In a robot's wrist joint, an encoder ring has to stand at a set height above a ball bearing, with a circuit board in between. Design the distance piece.

Everything sits on a tube of Ø8.99. Take the bearing's upper face as datum. The bearing's inner ring is Ø11 outside and turns with the tube; its outer ring turns at up to 3,030 rpm and must not be touched. The board is at 5.9 to 7.5 mm, with an Ø11.6 hole, and stands still. At 8.4 mm lies a steel shim, 9 × 15 mm, picked from 0.1 to 1 mm thick on assembly, and the encoder ring rests on that. A second magnetic ring surrounds the tube below the board.

The ring is locked to the tube by its own screw, so the piece only carries the push of fitting. It runs dry, at up to 30 rpm. Quantity: 1,500 a year.

With hardly any load, the sleeve is a matter of clearances. It is a plain ring turned from 6061, 8.4 mm long. Aluminium is not magnetic, so it doesn't lead the field of one encoder ring to the other.

The outside is Ø10.6. That stays within the bearing's Ø11 inner ring, so the sleeve can't rub on the fast outer one, and leaves 0.5 mm to the edge of the board's hole. The bore is 9.03 mm, H8: it slides over the 8.99 mm tube by hand and still stands straight. The wall comes to just under 0.8 mm, enough for a piece that is only pushed on endways.

The length needs no close tolerance, because the shim is picked after measuring. No flange, screw or glue is needed either: once the encoder ring is locked, the sleeve is captive between bearing and shim.

The model, in build123d:

```python
"""Small encoder sleeve. Heights count from the joint's origin: the bearing's upper face is at z = 21.1."""

import math
from types import SimpleNamespace
from build123d import *

JOINT_SIZES = dict(
    name=("Large", "Small"),
    r=(57, 38), port=(60, 42), out=(77, 60),  # barrel; port face along x; output face along -z
    band=(5, 3), ring=(8.5, 7), ring_r=(54.8, 36),  # the flange's bare band; the trim ring's width and seat
    seam=(38, 25.5), top=(74, 57), crown=(4.5, 3), bevel=(11, 6.5),  # the cap's lower edge and top on the axis; its edge radius, and the crease below it
    panel_r=(40.5, 27), dish_r=(46.5, 31.5), blend=(26, 18),  # face panel and its dish; widest blend of barrel and port
    spigot_r=(49.5, 31.5), spigot=(13.5, 9.5), port_r=(43, 26),  # coupling spigot and its bore
    m=(4, 3), radial_n=(10, 8), radial_at=(9.7, 6.5), radial_r=(54.6, 35.8), radial_len=(12, 10),  # coupling screws
    pin=(2, 2), pin_len=(6, 6), pin_out=(3, 2), pin_r=(52, 34),  # clocking pin
    gear=(25, 14), gear_r=(55, 35), gear_front=(-58, -45), gear_back=(-24, -22),  # reducer's size, rim and faces
    teeth_r=(31.75, 17.8), teeth=(11, 7), spline_r=(42.5, 25), hat=(3, 2.5), hat_r=(43, 24), race=(19, 12),  # its inside
    gear_n=(12, 8), fixed_r=(51, 32), fixed_len=(35, 25), output_r=(38.5, 22), output_len=(12, 10),  # its screws
    front_seal=(67, 37), back_seal=(90, 54),  # bores of its O-rings
    stator_r=(42.5, 25), gap_r=(31.5, 17.5), rotor_r=(25.5, 13), stack_at=(-9.5, -11), stack=(13, 8),  # motor
    coil=(5.5, 4), coil_rim=(2.2, 1.6), lead_r=(38, 22.3), lead_hole=(9, 6),  # its end windings and leads
    bearing=("6805", "6803"), shaft_r=(12.5, 8.5), inner_r=(14.4, 9.95), outer_r=(18.5, 13), wide=(7, 5),  # motor bearings
    lip_r=(17.5, 12.5), lip=(5, 4), nose_r=(22, 16.5), hub_r=(22, 15.5),  # lip seal; hubs of the two bearing plates
    pilot=(0.007, 0.005), gear_pilot=(0.012, 0.008),  # a side: the middles of k6 in the housing and of m6 in the reducer
    keeper_r=(51, 31.4), puller_r=(19.5, 12.1),  # the adapter plate's own screws; the wave generator's puller threads
    bore_r=(9.5, 6), tube_r=(7.5, 4.5), way_r=(6, 3.5), tube_seal_r=(10.5, 6.5),  # shaft's bore; cable tube and its seal
    tube_bearing=("6702", "679"), tube_rings=((8.7, 10.5, 4), (5.5, 7, 4.5)),  # the tube's bearing: radii of its rings, width
    wave=(0.5, 0.35), wave_wide=(3, 2), wave_free=(3.5, 2.7), preload=(175, 68),  # the wave washer's strip, free height and fitted force
    rear=(12, 5), rear_t=(5, 4), post_r=(46.5, 28),  # rear plate's seat and thickness; standoffs
    brake_r=(35, 20.5), brake=(15, 11), brake_screw_r=(31, 16.8), code_r=(19, 13.5),  # brake; encoder rings
    board_r=(51, 32), board_x=(43, 26), upper_post=(12, 10), boss_r=(32, 19), bundle=(4.6, 2.8),  # board, cap bosses, wires
    plug_x=(37, 22), plug_y=(35, 26), brake_y=(14, 9), arch=(66, 49),  # the board's plugs, and the top of the wires' loops
    motor_lead=(76, 58), sensor_lead=(65, 55), brake_lead=(55, 48), tube_loops=((49, 55), (40,)), port_loops=((72, 92), (55,)),  # free lengths of wire
    motor_nm=(1.4, 0.25), rpm=(3100, 5000), motor_amps=(12, 3.4),  # at rated torque
    brake_nm=(2.5, 0.35), brake_watts=(8, 4),  # to pull in; the board then holds it open at half the voltage
    rated=(67, 7.8), peak=(157, 28),
)
SEAM_SLOPE = 20
TOP_SLOPE = 4
WALL = 5
FIT = 0.015
SLIDE = 1.5
GASKET_ROOM = 2
SEAM_GAP = 0.5
WAVE = 1.5
POST_SEAT = 2
CODE = 4
READ_GAP = 0.5
READER = 0.9
PCB = 1.6
SHIM = 0.5
SLEEVE_WALL = 0.8
END_STEP = 0.5
sin, cos, tan = (lambda a, f=f: f(math.radians(a)) for f in (math.sin, math.cos, math.tan))


class Module:
    """One size of joint, with the levels that follow from its sizes."""

    def __init__(j, k):
        vars(j).update({key: pair[k] for key, pair in JOINT_SIZES.items()})
        j.ring_at = j.band - j.out
        j.mouth = j.ring_at + j.ring + SLIDE + 0.03
        j.web = j.spigot + 0.5 - j.out
        j.room_r, j.rear_r = j.r - WALL, j.r - WALL - 1.5
        j.step_r = j.stator_r - j.coil_rim + 1
        j.brake_at = j.rear + j.rear_t
        j.wave_at = j.brake_at - 1.5 - WAVE
        j.rear_bearing = j.wave_at - j.wide
        j.lip_at = j.gear_back - 2 - j.lip
        j.end_r = j.shaft_r - END_STEP
        j.code_seat = j.brake_at + j.brake + 1.1
        j.motor_code = j.code_seat + SHIM
        j.steady = SimpleNamespace(shaft_r=j.tube_r, **dict(zip(("inner_r", "outer_r", "wide"), j.tube_rings)))
        j.steady_at = j.code_seat - j.steady.wide
        j.board = j.motor_code + CODE + READ_GAP + READER
        j.output_code = j.board + PCB + READER + READ_GAP
        j.tube_to = j.output_code + CODE + 0.5
        j.lower_post = round(j.board - j.rear - POST_SEAT)
        j.plate = j.board + PCB + j.upper_post
        j.drop_x = (j.board_x + j.room_r) / 2
        j.grip_x = j.drop_x - 1.5
        j.port_face = Pos(j.port, 0, 0) * Rot(0, 90, 0)
        j.seam_plane = Plane(Pos(0, 0, j.seam) * Rot(0, -SEAM_SLOPE, 0))
        j.rim_plane = Plane(Pos(0, 0, j.seam - SEAM_GAP / cos(SEAM_SLOPE)) * Rot(0, -SEAM_SLOPE, 0))
        j.gasket_at = j.rim_plane.location * Pos(GASKET_ROOM / 2 * tan(SEAM_SLOPE), 0, 0)
        j.top_plane = Plane(Pos(0, 0, j.top) * Rot(0, -TOP_SLOPE, 0))


SMALL = Module(1)


def chamfered(corners):
    """The points of an outline whose corners are (r, z) or (r, z, chamfer)."""
    points = []
    for before, (r, z, *size), after in zip(corners[-1:] + corners[:-1], corners, corners[1:] + corners[:1]):
        for other in (before, after) if size else ():
            share = size[0] / math.dist((r, z), other[:2])
            points.append((r + (other[0] - r) * share, z + (other[1] - z) * share))
        if not size and (r, z) != before[:2]:
            points.append((r, z))
    return points


def half_section(corners):
    with BuildSketch(Plane.XZ, mode=Mode.PRIVATE) as section:
        Polygon(*chamfered(corners), align=None)
    return section.sketch


def sleeve(r0, r1, z0, z1):
    return [(r0, z0), (r1, z0), (r1, z1), (r0, z1)]


def encoder_sleeve_outline(j):
    """Stands on the tube's bearing and carries the output's encoder ring, through the board"""
    return sleeve(j.tube_r + FIT, j.tube_r + SLEEVE_WALL, j.code_seat, j.output_code - SHIM)


corners = encoder_sleeve_outline(SMALL)

with BuildPart() as piece:
    revolve(half_section(corners), Axis.Z)

result = piece.part
```
